Two level rails along the front of a router keep people and trolleys out from under its table. Lengths are from the rail's middle.

- Both ends are welded to upright plates whose inner faces are 3,980 apart.
- At ±605 a clamp holds the rail against a post; its way is 20.2 high and 20 deep.
- Short uprights are welded between the two rails.
- A person leans on the rail with 300 N at any point.
- It is in plain view, at shin and thigh height, so no sharp edges.
- 240 a year.

The clamps settle the outside at 20 x 20 mm, so the wall is what I can choose. The longest free span is from a clamp to an end, 1,990 - 605 = 1,385 mm. Taken as hinged, 300 N in its middle gives 300 x 1,385 / 4 = 104 N m.

- With a 1 mm wall that is about 240 MPa, just past the yield of S235.
- With a 2 mm wall it is about 150 MPa.

So the rail is S235 box tube with a 2 mm wall, which also welds to the uprights without burning through. It is sawn to 3,980 mm in one length and needs no holes, since the clamps grip it from outside. The tube's own rounded corners are kind to shins.

CAD program (build123d, mm):

```python
"""Front rail. z runs along it from its left end, so the middle, from which the brief measures, is at z = 1990."""

from build123d import *

CUT = Mode.SUBTRACT
ORIGIN = [(0, 0)]


def slab(w, h, z0, z1, points=ORIGIN, r=0, mode=Mode.ADD, on=Location()):
    """Rectangles with corners of radius r, from z0 to z1."""
    with BuildSketch(Plane(on * Pos(0, 0, z0))) as outline:
        with Locations(*points):
            RectangleRounded(w, h, r) if r else Rectangle(w, h)
    extrude(outline.sketch, amount=z1 - z0, dir=Plane(on).z_dir, mode=mode)


def box_tube(w, h, wall, length):
    slab(w, h, 0, length, r=2 * wall)
    slab(w - 2 * wall, h - 2 * wall, 0, length, r=wall, mode=CUT)


BED_L = 3980
RAIL_W = 20

with BuildPart() as rail:
    box_tube(RAIL_W, RAIL_W, 2, BED_L)

result = rail.part
```
